Seat wanted for the radio receiver on a quadcopter's deck; one per craft, 2,000 a year.

The receiver is 18 mm across the craft, 10.4 mm along it and 4 mm high, and weighs 1.2 g. Its wires leave at the front and its antenna lead at the back, both near the top. It is held with double-sided tape, and pilots replace it now and then.

Take the deck's top face, midway between the two fixing holes, as datum. The holes are 13.5 mm either side of the centreline. Tapping screws, 2.2 by 8 mm, come up through the 2 mm deck. The video transmitter's rear face is 8 mm ahead of the datum and gets hot, so don't touch it. The tail mount begins 13.6 mm behind. Antenna cables pass overhead, so stay below 12 mm; across the craft the deck gives you 36 mm, and from 4 mm behind the datum its edges slant in at 45°. Vibration and hard landings are constant.

The receiver weighs next to nothing, so the holder's task is to cushion it and keep it in place. Moulded TPU does both.

The block is 14 mm along the craft, which leaves 1 mm to the hot transmitter, and 35 mm across, so both screws have material round them. Its rear corners overhang the deck's slanted edges by 1.1 mm, which does no harm, as nothing stands there. Its ends slope in towards the top, which is 9 mm up.

A pocket 0.2 mm larger on each side than the receiver locates it. The pocket is 3 mm deep, so the 4 mm receiver stands 1 mm proud and can be gripped and peeled off its tape. Front and back walls are cut down over the middle 12 mm, where wires and antenna lead pass.

The seat is 6 mm above the deck. Solid, that would be a thick lump that sinks as it cools, so a core from below leaves a 1.6 mm floor. Left solid round the pilot holes, the ends would be 8 mm thick and up to 9 mm high, and would sink in the same way. So they are cored from below too, in front of and behind each screw, which leaves walls of about 2 mm, and 3 mm inboard and outboard of each pilot hole. Pilot holes 1.7 mm wide and 6.6 mm deep take the 6 mm of screw that comes through the deck.

CAD program (CadQuery, mm):

```python
"""Receiver holder."""

import cadquery as cq

PLATE_T, ARM_T = 2, 5
LOWER_Z = 7.5
ARM_Z = LOWER_Z + PLATE_T
DECK_Z = ARM_Z + ARM_T
FLOOR_Z = DECK_Z + PLATE_T
DRAFT = 1
TAPPING_PILOT = 1.7
PILOT_DEPTH = 6.6
HOLDER_SCREW = (66, 13.5)
HOLDER_L = 14
HOLDER_W = 35
HOLDER_H = 9
RECEIVER = (10.4, 18, 4)
RECEIVER_Z = 22.5


def outline(l, w, radius, center=(0, 0, 0)):
    """A rectangle with round corners."""
    return cq.Sketch().rect(l, w).vertices().fillet(radius).moved(cq.Location(center))


length, width, _ = RECEIVER
seat = RECEIVER_Z - FLOOR_Z

holder = (
    cq.Workplane("XY")
    .placeSketch(
        outline(HOLDER_L, HOLDER_W, 1.5),
        outline(HOLDER_L - 0.2, HOLDER_W - 0.3, 1.5, (0, 0, 3)),
        outline(HOLDER_L - 0.6, HOLDER_W - 8, 1.5, (0, 0, HOLDER_H)),
    )
    .loft(ruled=True)
)

hollow = cq.Workplane("XY").placeSketch(outline(length, 19, 1)).extrude(seat - 1.6, taper=2)

top = cq.Workplane("XY", origin=(0, 0, HOLDER_H))
pocket = top.placeSketch(outline(length + 0.4, width + 0.4, 0.3)).extrude(seat - HOLDER_H, taper=DRAFT)

notch = (
    cq.Workplane("XY", origin=(0, 0, HOLDER_H))
    .rect(2 * HOLDER_L, 12)
    .extrude(seat + 1 - HOLDER_H, taper=15)
)

pilots = (
    cq.Workplane("XY")
    .pushPoints([(0, -HOLDER_SCREW[1]), (0, HOLDER_SCREW[1])])
    .circle(TAPPING_PILOT / 2)
    .extrude(PILOT_DEPTH)
)

# cores in front of and behind each screw, sloped like the ends
cores = (
    cq.Workplane("XY")
    .placeSketch(*[
        outline(x1 - x0, y1 - y0, 0.4, ((x0 + x1) / 2, (y0 + y1) / 2, z))
        for x0, x1, y0, y1, z in (
            (2.8, 5.2, 11.3, 15.4, 0),
            (2.85, 5.1, 11.4, 15, 3),
            (2.9, 5, 11.5, 12.6, PILOT_DEPTH),
        )
    ])
    .loft(ruled=True)
    .mirror("YZ", union=True)
    .mirror("XZ", union=True)
)

result = holder.cut(hollow).cut(pocket).cut(notch).cut(pilots).cut(cores)
```
